The right-hand legs of our toy must be driven the opposite way round from the left, and one small gear does that.

Take its own axis as the datum, x forward, y left, millimetres. It turns on a fixed 2.0 mm plastic post, 2.6 high, and stands on a ring 2.7 to 3.7 across at height 0. The driver, at (2.7, 3.15), has 9 teeth, module 0.4, shift 0.2, from 0.6 to 2.9 up. It turns at 2,750 rpm and pushes with up to 1.9 N at stall. The driven idler, at (2.35, -5.6), has 18 teeth, module 0.4, shift 0.5, from 0 to 2.3 up.

A wheel on the driver sweeps overhead at 2.9. A fixed 1.4 mm peg at (-0.9, -1.0), 2.75 up, limits the lift. Expect 300,000 a year, greased, for indoor toys.

Both mates have module 0.4, and the centre distances of 4.15 and 6.07 mm then fit 11 teeth with a shift of 0.2. One gear between driver and idler is what reverses the right row.

It is moulded in acetal, which runs quietly on a plastic post with grease. The bore is 2.08 mm, and 0.7 mm of material remains between it and the tooth roots.

The teeth are 2.3 mm wide, the full width of the idler's. The driver overlaps 1.7 mm of them. A tooth is 0.58 mm thick at its root, and a load at its tip acts 0.9 mm above that, so the form factor is only about 0.18. 1.9 N then gives 15 to 16 MPa, about a quarter of acetal's yield strength of some 60 MPa.

A 3.2 mm hub stands 0.3 mm above the teeth. It meets the peg after 0.15 mm of lift, before anything reaches the wheel overhead. The gate goes on the teeth's upper face beside the hub, 0.3 mm below the hub's top, where its stub touches nothing.

The part in build123d (millimetres):

```python
"""Reversing pinion, about its own axis. Its underside, height 0 in the brief, lies at z = 14.2 here."""

import math
from build123d import *

GEAR_Z = 14.2
COVER_Z = 20.8  # the body that cuts the bore ends here, well above the hub
REVERSER = (0.4, 11, 0.2)
PRESSURE_ANGLE = 20
ADDENDUM, DEDENDUM = 1.05, 1.35  # modules; every spur mesh keeps a contact ratio over 1.1 with its bores' play taken up
BACKLASH = 0.02  # off each tooth
IDLER_TOP, HUB_RISE = 16.8, 0.3  # the hubs of idlers and reversing pinion stand above their teeth and gates
RUNNING = 0.08  # every gear's bore over its post or axle
POST_D = 2.0
REVERSER_HUB_D = 3.2
AXLE_POINT = 0.1
DOWN = (Align.CENTER, Align.CENTER, Align.MAX)


def gear_outline(module, teeth, shift):
    """Involute teeth, the first on +x."""
    angle = math.radians(PRESSURE_ANGLE)
    pitch = module * teeth / 2
    base, tip, root = pitch * math.cos(angle), pitch + module * (ADDENDUM + shift), pitch - module * (DEDENDUM - shift)
    thickness = module * (math.pi / 2 + 2 * shift * math.tan(angle)) - BACKLASH

    def half(r):
        pressure = math.acos(min(base / r, 1))
        return thickness / 2 / pitch + math.tan(angle) - angle - math.tan(pressure) + pressure

    def at(r, turn):
        return Vector(r * math.cos(turn), r * math.sin(turn))

    low = max(base, root)
    radii = [low, (low + tip) / 2, tip]
    tooth = [Edge.make_three_point_arc(*[at(r, way * half(r)) for r in radii]) for way in (-1, 1)]
    tooth.append(Edge.make_three_point_arc(at(tip, -half(tip)), at(tip, 0), at(tip, half(tip))))
    step = 2 * math.pi / teeth
    tooth.append(Edge.make_three_point_arc(at(root, half(low)), at(root, step / 2), at(root, step - half(low))))
    if root < base:
        tooth += [Edge.make_line(at(root, way * half(low)), at(low, way * half(low))) for way in (-1, 1)]
    return Face(Wire([edge.rotate(Axis.Z, 360 * k / teeth) for k in range(teeth) for edge in tooth]))


def teeth_of(gear, start, end):
    return Solid.extrude(gear_outline(*gear).moved(Pos(0, 0, start)), (0, 0, end - start))


def bore(d, z):
    """A running bore for a post or axle of this size, with a lead-in at its lower end z."""
    r = (d + RUNNING) / 2
    return Solid.make_cylinder(r, COVER_Z - z, Plane((0, 0, z))) + Solid.make_cone(r + AXLE_POINT, r, AXLE_POINT, Plane((0, 0, z)))


teeth = REVERSER
hub_d = REVERSER_HUB_D

with BuildPart() as gear:
    add(teeth_of(teeth, GEAR_Z, IDLER_TOP - HUB_RISE))
    with Locations((0, 0, IDLER_TOP)):
        Cylinder(hub_d / 2, HUB_RISE, align=DOWN)
    add(bore(POST_D, GEAR_Z), mode=Mode.SUBTRACT)

result = gear.part
```
